Job: cover the battery hatch of a transfer cart, keep drips off the cells and let their gas out.

Datum is the middle of the hatch, at the top of its frame:
- The frame measures 1,480 mm along x and 2,000 along y, outside.
- M8 threads in its side flanges at x = -640, 0 and 640, y = ±964.
- Vent slots in both end walls, from 14 to 48 mm below the datum. Rain from a leaking roof must not run into them.
- Loads pass overhead: nothing may stand more than 24 mm above the datum.
- A crane lifts the lid by four M10 eyebolts at (±450, ±600), in bosses welded underneath. Two stiffening ribs are welded there too.

People will step on it. We make 12 a year. There are 80 mm free all round the frame, but outside its +y wall a fuse case comes up to 29 mm below the datum.

A shallow tray turned upside down keeps water out without a seal. I take 4 mm S235, 1,560 × 2,080 mm, so it overhangs the frame by 40 mm all round. All four edges are folded down. They reach 22 mm below the lid's underside: far enough to cover the top of the vent slots, while the gas leaves through the 36 mm between fold and wall.

The folds also stiffen the edges, and the two ribs carry the middle. The sheet weighs about 107 kg, light work for four eyebolts.

The corners are notched 10 mm, so each fold can be made on the brake without running into its neighbour.

Six 9 mm holes match the frame's threads, and four of 11 mm let the eyebolts through. With 4 mm of plate and low button heads, the lid stays well under the 24 mm. The eyebolts don't: left in, they'd stand about 49 mm above the datum. They come out after every lift, and since an open thread would drip into the hatch, an M10 × 20 button-head screw with a sealing patch then plugs each one. Its head ends 9.5 mm above the datum.

The part in CadQuery (millimetres):

```python
"""Hatch lid."""

import cadquery as cq

HATCH_L = 1480
HATCH_W = 2000
LID_OVER = 40
LID_T = 4
LID_R = 4
LID_LIP = 26
LID_SCREW_XS, LID_SCREW_IN = (-640, 0, 640), 36
EYE_X = 450
EYE_Y = 600
EYE_THREAD = 10
THROUGH = {3: 3.2, 5: 5.5, 6: 6.6, 8: 9, 10: 11, 12: 13.5, 16: 17.5, 20: 22, 24: 26}


def corners(x, y):
    return [(x, y), (-x, y), (-x, -y), (x, -y)]


def folded(plane, bends, half, run):
    """A sheet with both edges bent down, its bends parallel to the given axis."""
    inner = half - LID_T
    return (
        cq.Workplane(plane)
        .polyline([
            (-half, drop), (-half, LID_T), (half, LID_T), (half, drop),
            (inner, drop), (inner, 0), (-inner, 0), (-inner, drop),
        ])
        .close()
        .extrude(run, both=True)
        .edges(f"{bends} and >>Z[-2]").fillet(LID_R)
        .edges(f"{bends} and >Z").fillet(LID_R + LID_T)
    )


LID_SCREWS = [(x, side * (HATCH_W / 2 - LID_SCREW_IN)) for x in LID_SCREW_XS for side in (-1, 1)]
LID_EYES = corners(EYE_X, EYE_Y)
LID_X, LID_Y, LID_NOTCH = HATCH_L / 2 + LID_OVER, HATCH_W / 2 + LID_OVER, LID_T + LID_R + 2

drop = LID_T - LID_LIP
lid = folded("XZ", "|Y", LID_X, LID_Y - LID_NOTCH).union(
    folded("YZ", "|X", LID_Y, LID_X - LID_NOTCH)
)
lid = (
    lid.faces(">Z").workplane(origin=(0, 0, 0))
    .pushPoints(LID_SCREWS).hole(THROUGH[8])
    .faces(">Z").workplane(origin=(0, 0, 0))
    .pushPoints(LID_EYES).hole(THROUGH[EYE_THREAD])
)

result = lid
```
